- A small shock absorber is filled completely with silicone oil. As its rod enters, something must give way, keep air out of the oil and seal the body's mouth.
- Volume to give: 0.28 ml for the rod, plus 0.11 ml for warm oil.
- Datum: the underside of the top eye's flange, measured into the shock.
- Flange: 12 mm diameter, with a vented dome, 8.4 mm in diameter and 4.2 mm high, above the datum.
- Body: its mouth is clamped at 0.7 mm; the bore is 10 mm.
- The screwed cap round the joint leaves 12.2 mm clear.
- At full stroke the 3 mm rod's tip reaches 4.6 mm, its nut (5.5 mm across flats) 5.4 mm, and the 9.85 mm piston 6.9 mm.
- 0 to 40 °C. Quantity: 1,200 a year.

The piece has to fold thousands of times and also act as a gasket, so it is one pressed cup of oil-resistant NBR, 0.8 mm thick at its rim and 0.5 mm below it.

Its 12 mm rim passes through the cap's thread. Clamping it from 0.8 to 0.7 mm gives a 12% squeeze, which seals the mouth. The cup is 9.8 mm across at the top and tapers slightly, so it slides into the 10 mm bore and leaves the mould.

It hangs 6.5 mm deep, 0.4 mm short of the piston at full stroke. The floor is dished by 0.9 mm toward the dome to make room for the rod's tip and nut. The program's 7.4 and 1.8 mm are to the lower corner before it is rounded. As oil is displaced, the cup folds back into the vented dome. A cup 0.8 mm thick throughout and 5.7 mm deep would fall short of the full 0.39 ml: that is all the air there would be behind it, 0.23 ml in the cup and 0.16 ml in the dome, and folded rubber always leaves pockets. The thinner wall and 0.8 mm more depth make 0.49 ml of air, which leaves 0.10 ml for pockets. Unfolded, the floor would hang about 1 mm into the way of the rod's tip and nut at full stroke, but by then the rod has pushed 0.28 ml of oil against the cup and folded it. Whether it folds clear of them and gives the full 0.39 ml is still to be tested. The mould parts at the back of the rim.

CAD program (FreeCAD, mm):

```python
"""Bladder. Seals the body's mouth and keeps the air out of the oil"""

import FreeCAD as App
import Part
from FreeCAD import Vector

EYE_FLANGE_D = 12
BLADDER_T, BLADDER_WALL = 0.8, 0.5  # the rim, and the cup below it: thinner, for more air behind it
BLADDER_DEPTH, BLADDER_DISH, BLADDER_CORNER, BLADDER_PLAY, BLADDER_TAPER = 7.4, 1.8, 1.3, 0.1, 0.1  # its floor is dished for the rod's tip and nut
BODY_BORE = 10
ROD_D = 3


def line(a, b):
    return Part.LineSegment(a, b).toShape()


def arc(centre, radius, start, end):
    """An arc about centre, between two unit directions."""
    halfway = (start + end).normalize()
    return Part.Arc(centre + start * radius, centre + halfway * radius, centre + end * radius).toShape()


mouth, middle = BODY_BORE / 2 - BLADDER_PLAY, BLADDER_DEPTH - BLADDER_DISH
tip = Vector(mouth - BLADDER_TAPER, 0, BLADDER_DEPTH)  # where side and dish would meet without the rounded corner
dish = Vector(ROD_D / 2, 0, middle)

# unit normals out of the cup's side and its dished floor
side_out = Vector(BLADDER_DEPTH, 0, BLADDER_TAPER).normalize()
dish_out = Vector(dish.z - tip.z, 0, tip.x - dish.x).normalize()
down = Vector(0, 0, -1)

corner = tip - (side_out + dish_out) * (BLADDER_CORNER / (1 + side_out.dot(dish_out)))
inner_corner = BLADDER_CORNER - BLADDER_WALL

# outside, from the rim up to the axis
rim_inner = Vector(mouth - BLADDER_WALL / side_out.x, 0, 0)
rim_bottom = Vector(EYE_FLANGE_D / 2, 0, 0)
rim_top = Vector(EYE_FLANGE_D / 2, 0, BLADDER_T)
rim_root = Vector(mouth - BLADDER_TAPER * BLADDER_T / BLADDER_DEPTH, 0, BLADDER_T)
floor_top = Vector(0, 0, middle)
floor_bottom = Vector(0, 0, middle - BLADDER_WALL)

profile = Part.Wire([
    line(rim_inner, rim_bottom),
    line(rim_bottom, rim_top),
    line(rim_top, rim_root),
    line(rim_root, corner + side_out * BLADDER_CORNER),
    arc(corner, BLADDER_CORNER, side_out, dish_out),
    line(corner + dish_out * BLADDER_CORNER, dish),
    line(dish, floor_top),
    line(floor_top, floor_bottom),
    # inside, one wall thickness away
    line(floor_bottom, dish + down * BLADDER_WALL),
    arc(dish, BLADDER_WALL, down, -dish_out),
    line(dish - dish_out * BLADDER_WALL, corner + dish_out * inner_corner),
    arc(corner, inner_corner, dish_out, side_out),
    line(corner + side_out * inner_corner, rim_inner),
])
bladder = Part.Face(profile).revolve(Vector(0, 0, 0), Vector(0, 0, 1), 360)

result = bladder
Part.show(result)
```
